Fingers close round the underside of a pool robot's handle. The upper half is a thin moulded band, hollow from below. We need the lower half, which closes it and makes the handle stiff.

Datum: the robot's middle, on the ground; X right, Y forward, Z up.
- The band's hollow runs from Y 184 to about 206 mm at X = 0, and from about 178 to 195 mm at X = ±88. Its top surface is at Z 210 in the middle and falls to the sides. Its back edge (the lip) hangs 8 mm below the top surface, and its front edge reaches down to Z 195 in the middle.
- Bosses end at (±30, 194, 195) and (±88, 187, 186) mm, with pilot holes for 2.9 mm screws driven from below.

When the robot is lifted out full of water, the hand pulls forward with 200 N over about 90 mm. Wet hands, sun and chlorine. 100,000 a year, and no sharp edge where fingers go.

The pull bends the grip between its outer screws, 176 mm apart. With 200 N spread over 90 mm, the moment is 100 × 88 − 100 × 22.5 = 6,550 N mm.

I make it a trough, 19 mm wide and about 20 mm deep in the middle, with 2 mm walls. Its two upright walls lie far apart in the direction of the pull and give a section modulus of some 480 mm³, so the stress is about 14 MPa even if the band above gives no help. Polypropylene with 30 % glass is stiff enough for that, cheap, and indifferent to chlorine. For the sun it must be a black grade with UV stabiliser, since plain polypropylene turns brittle outdoors.

The trough is 230 mm long and curves back at both ends with the band. Its long lower edges are rounded by 5.5 mm for the fingers. Fingers also reach the mouths of the four screw wells, and the lower and upright edges of the two ends. Left plain, these would come to corners keener than 60°, so they are rounded by 1 mm.

Four wells let the screws in from below, with 2 mm floors that seat on the band's bosses. The heads lie deep inside, away from the hand. All of it draws straight in an injection mould without slides: the hollow off the core, and the wells off pins in the cavity.

CAD program (CadQuery, mm):

```python
"""Handle grip."""

import math
import cadquery as cq

DRAFT = math.tan(math.radians(1))
SMALL = 2.9
DOME = [(154, 3), (243, 52), (230, 23), (249, 51), (200, 65)]  # tail to nose: height on the middle line, and fall to the side
DOME_HALF_LENGTH, DOME_HALF_WIDTH = 220, 190
GRIP_SCREWS = [(30, 194), (88, 187)]
GRIP = [(0, 185, 204, 26), (30, 184, 203, 26), (60, 183, 200, 26), (88, 180, 194, 27), (104, 176, 189, 29), (116, 168, 182, 34)]  # x, back, front, and depth below the top surface


def both_sides(points):
    return [(side * x, *rest) for x, *rest in points for side in (1, -1)]


def outline(corners, inset, x):
    """The anticlockwise convex polygon (y, z, corner radius), moved inward by inset, as a wire at x."""
    points = [cq.Vector(y, z, 0) for y, z, _ in corners]
    path = cq.Workplane("YZ", origin=(x, 0, 0))
    for k, (_, _, radius) in enumerate(corners):
        before = (points[k] - points[k - 1]).normalized()
        after = (points[(k + 1) % len(points)] - points[k]).normalized()
        turn = before.getAngle(after)
        inward = cq.Vector(0, 0, 1).cross(before + after).normalized()
        tip = points[k] + inward * (inset / math.cos(turn / 2))
        radius = max(radius - inset, 0.2) if radius else 0
        reach = radius * math.tan(turn / 2)
        start, end = tip - before * reach, tip + after * reach
        path = path.lineTo(start.x, start.y) if k else path.moveTo(start.x, start.y)
        if radius:
            crown = tip + inward * (radius * (1 / math.cos(turn / 2) - 1))
            path = path.threePointArc((crown.x, crown.y), (end.x, end.y))
    return path.close().val()


def dome_height(x, y):
    t = (y + DOME_HALF_LENGTH) / (2 * DOME_HALF_LENGTH)
    return sum(math.comb(4, k) * t ** k * (1 - t) ** (4 - k) * (z - fall * (x / DOME_HALF_WIDTH) ** 2) for k, (z, fall) in enumerate(DOME))


def under_dome(depth):
    """All that lies more than depth below the top surface, around the grip."""
    net = [[cq.Vector(x, y, dome_height(x, y) - depth) for x in range(-120, 121, 10)] for y in range(150, 221, 5)]
    top = cq.Face.makeSplineApprox(net, tol=1e-3, minDeg=3, maxDeg=8)
    return cq.Solid.extrudeLinear(top, cq.Vector(0, 0, -140))


LIP_DEPTH, FRAME_BOSS = 8, 14  # below the top surface
FINGER_ROUND = 1  # on the short edges that fingers reach


def grip_form(t, top):
    """The handle's underside, t inside its face and reaching up to top below the top surface."""
    def section(x, back, front, depth):
        crown = dome_height(x, (back + front) / 2)
        floor = crown - depth
        return outline([(back + 0.8, floor, 5.5), (front - 0.8, floor, 5.5), (front, crown + 2, 0), (back, crown + 2, 0)], t, x)
    rows = [(-x, *rest) for x, *rest in GRIP[:0:-1]] + GRIP
    reach = GRIP[-1][0] - 1
    low = t + DRAFT * (215 - 150)
    ends = (
        cq.Workplane("XY", origin=(0, 190, 215))
        .rect(2 * (reach - t), 100 - 2 * t)
        .workplane(offset=150 - 215)
        .rect(2 * (reach - low), 100 - 2 * low)
        .loft(ruled=True)
    )
    form = cq.Solid.makeLoft([section(*row) for row in rows])
    return cq.Workplane(obj=form).intersect(under_dome(top)).intersect(ends)


def grip_wells(t):
    wells = []
    for x, y in both_sides(GRIP_SCREWS):
        top = round(dome_height(x, y) - FRAME_BOSS) - 2 + t
        wells.append(cq.Solid.makeCone(8.2 / 2 + t, 7 / 2 + t, top - 160, cq.Vector(x, y, 160), cq.Vector(0, 0, 1)))
    return cq.Compound.makeCompound(wells)


def finger_edges(body):
    """The mouths of the wells, and the lower and upright edges of both ends."""
    mouths = body.faces("%CONE").edges("%BSPLINE").vals()
    return mouths + [edge for end in ("<X", ">X") for edge in body.faces(end).edges("not >Z").vals()]


grip = grip_form(0, LIP_DEPTH - 2).cut(grip_wells(0))
grip = grip.newObject(finger_edges(grip)).fillet(FINGER_ROUND)  # before the hollow, while the wells' cones are the only ones
grip = grip.cut(grip_form(2, 1).cut(grip_wells(2)))
clearance = (
    cq.Workplane("XY", origin=(0, 0, 160))
    .pushPoints(both_sides(GRIP_SCREWS))
    .circle((SMALL + 0.4) / 2)
    .extrude(215 - 160)
)

result = grip.cut(clearance)
```
